- Closes the underside of a drone's motor pod and cools the speed controller inside it.
- Datum: rotor axis, and the pod's lower face.
- Pod: round aluminium housing, 90 mm outside, 86.8 mm inside at the rim.
- Four M3 threads in the pod, 8 mm deep, on a 38.5 mm radius at 45° to the arm; button heads are 5.7 mm across.
- Controller: potted block, 62 × 38 × 13 mm, glued flat to this part's inner face; it gives off about 20 W in hover.
- Air from the rotor washes round the pod; rain and spray mist too.
- The controller comes out with this part for repair.
- 600 a year.

Heat must pass from a flat controller into moving air, so this is a heat sink first and a lid second. Aluminium 6061-T6 conducts well and is milled from ground plate, whose untouched face gives the controller a flat glue joint.

The disc is 88 mm across and 2 mm thick. It covers the pod's 86.8 mm opening and stays 1 mm inside the housing's edge. The potted controller needs no tighter seal.

Eight fins, 1.5 mm wide and 3 mm high, stand 8 mm apart. Their sides add about 2,700 mm² to the disc's 6,100 mm². They end within a 34.5 mm radius, which leaves the screw heads free, since those begin at 35.6 mm. The wide spacing suits an ordinary cutter and is easy to wash out.

Fins, 3.4 mm holes and outline are cut in one set-up. The controller's temperature in a long hover still has to be measured.

The part in FreeCAD (millimetres):

```python
"""Pod lid."""

import math
import FreeCAD as App
import Part
from FreeCAD import Vector

LID_R, LID_T, FIN_H, LID_SCREW_R = 44, 2, 3, 38.5


def circle_of(radius, count, start=0):
    angles = [math.radians(start + k * 360 / count) for k in range(count)]
    return [(radius * math.cos(a), radius * math.sin(a)) for a in angles]


def block(x, y, z):
    """A box over the ranges x, y and z."""
    return Part.makeBox(x[1] - x[0], y[1] - y[0], z[1] - z[0], Vector(x[0], y[0], z[0]))


def rounds(d, centres, start, end):
    """Cylinders at centres, from start to end along z."""
    return [Part.makeCylinder(d / 2, end - start, Vector(x, y, start)) for x, y in centres]


def span(size, centre=0):
    return centre - size / 2, centre + size / 2


O = [(0, 0)]
LID_SCREWS = circle_of(LID_SCREW_R, 4, 45)
FINS = [(y, round(math.sqrt(34 ** 2 - y ** 2))) for y in range(-28, 29, 8)]


def make_pod_lid():
    """The controller's heat sink; its inner face is z = 0."""
    lid = rounds(2 * LID_R, O, -LID_T, 0)[0]
    fins = [block((-half, half), span(1.5, y), (-LID_T - FIN_H, -LID_T)) for y, half in FINS]
    lid = lid.multiFuse(fins).removeSplitter()
    return lid.cut(rounds(3.4, LID_SCREWS, -LID_T, 0))


result = make_pod_lid()
Part.show(result)
```
